This is the commonest piece of a children's building set on a 10 mm grid. It makes up the soles, uprights and plates of a small robot.

- It fills two by two grid cells and is one cell thick: 20 x 20 x 10 mm. Datum: its middle, z through the thickness.
- Neighbours plug in with square studs, 6.48 mm across with 0.6 mm corner radii and up to 8 mm long, centred on a cell. It must take one on any of its six faces.
- It plugs into a neighbour itself at x = 5, z = 0, pointing out of the face y = -10. The neighbour's socket is 6.4 mm clear and 8.2 mm deep.
- One joint may see a moment of 0.33 N m.
- A child pushes it on and pulls it off by hand, for years.
- 1,060,000 a year, from moulds with at most four side slides.

Six faces must accept a stud, but there are only four cells. I open each cell to one broad face and one edge: two cells face up, two face down, and each edge gets one window. The mould's halves core the sockets and its four slides the windows.

ABS suits a fit that is made and undone for years. Outer walls are 1.8 mm, which leaves the socket 6.4 mm clear, so a 6.48 mm stud is squeezed by 0.08 mm. The inner walls stand back and carry two round ribs each. These need tuning in the steel, and so does the height of each window, which is 6.4 mm between plain faces.

Sockets are 8.2 mm deep for an 8 mm stud. The piece's own stud is hollow, with a 3.8 mm bore, which keeps its walls near 1.3 mm so that they don't sink. If it alone took 0.33 N m, its root would see 330 / 40 = 8 MPa. A 0.3 mm chamfer leads it in, and the block's edges are rounded to 0.5 mm.

CAD program (CadQuery, mm):

```python
"""Half C."""

import math
import cadquery as cq

X, Y, Z = cq.Vector(1, 0, 0), cq.Vector(0, 1, 0), cq.Vector(0, 0, 1)
DRAFT = 0.55  # degrees, in sockets and on studs
GRID = 10
BLOCK = 2 * GRID
BLOCK_WALL = 1.8
EDGE_R = 0.5
SOCKET = GRID - 2 * BLOCK_WALL  # clear width between wall and ribs
RIB_R = 1
RIB_PITCH = 2.8
WINDOW_DEPTH = BLOCK_WALL + 0.1  # a window breaks through the drafted wall
GRIP = 0.08  # of a push fit, taken up by ribs and, across a window's height, by plain faces: twice the 0.02 + 0.02 to which the moulds are tuned there
STUD = SOCKET + GRIP
STUD_L = 8
STUD_R = 0.6
STUD_BORE = 3.8
LEAD_IN = 0.3


def socket(cell, way, ribbed, depth, taper=DRAFT):
    """The room of a socket that opens along way. Each wall in ribbed stands back and carries two round ribs that grip the stud."""
    plane = cq.Plane(cell + way * (GRID / 2), xDir=Y if abs(way.x) > 0.5 else X, normal=-way)
    sides = [cq.Vector(side.dot(plane.xDir), side.dot(plane.yDir), 0) for side in ribbed]
    middle = sum(sides, cq.Vector(0, 0, 0)) * (RIB_R / 2)
    rib_centres = [
        (side * (SOCKET / 2 + RIB_R) + Z.cross(side) * (k * RIB_PITCH / 2)).toTuple()
        for side in sides
        for k in (-1, 1)
    ]
    ribs = cq.Workplane(plane).pushPoints(rib_centres).circle(RIB_R).extrude(depth, taper=-taper)
    return (
        cq.Workplane(plane)
        .center(middle.x, middle.y)
        .rect(SOCKET + RIB_R * sum(abs(side.x) for side in sides), SOCKET + RIB_R * sum(abs(side.y) for side in sides))
        .extrude(depth, taper=taper)
        .cut(ribs)
    )


def window(cell, way, ribbed):
    """A second mouth of a socket, through the outer wall."""
    return socket(cell, way, ribbed, WINDOW_DEPTH, 0)


def cell_at(i, j, k=0):
    return cq.Vector(i, j, k) * (GRID / 2)


HALF_CELLS = [(cell_at(-1, 1), Z, -X), (cell_at(1, -1), Z, X), (cell_at(1, 1), -Z, Y), (cell_at(-1, -1), -Z, -Y)]


def inner_walls(cell, way):
    """The walls of a cell that face the middle of its block, as seen along way."""
    return [axis * -math.copysign(1, cell.dot(axis)) for axis in (X, Y, Z) if abs(cell.dot(axis)) > 1 and abs(axis.dot(way)) < 0.5]


block = cq.Workplane("XY").box(BLOCK, BLOCK, GRID).edges().fillet(EDGE_R)
for cell, broad, edge in HALF_CELLS:
    block = block.cut(socket(cell, broad, inner_walls(cell, broad), GRID - BLOCK_WALL))
    block = block.cut(window(cell, edge, inner_walls(cell, edge)))

# A square stud on a cell's face, with its lead-in
stud = (
    cq.Workplane("XZ", origin=(GRID / 2, -GRID, 0))
    .placeSketch(cq.Sketch().rect(STUD, STUD).vertices().fillet(STUD_R))
    .extrude(STUD_L, taper=DRAFT)
    .faces("<Y")
    .edges()
    .chamfer(LEAD_IN)
)

# The hollow of a stud, down to WINDOW_DEPTH under the cell's face
stud_bore = (
    cq.Workplane("ZX", origin=(GRID / 2, -GRID - STUD_L, 0))
    .rect(STUD_BORE, STUD_BORE)
    .extrude(STUD_L + WINDOW_DEPTH, taper=DRAFT)
)

result = block.union(stud).cut(stud_bore)
```
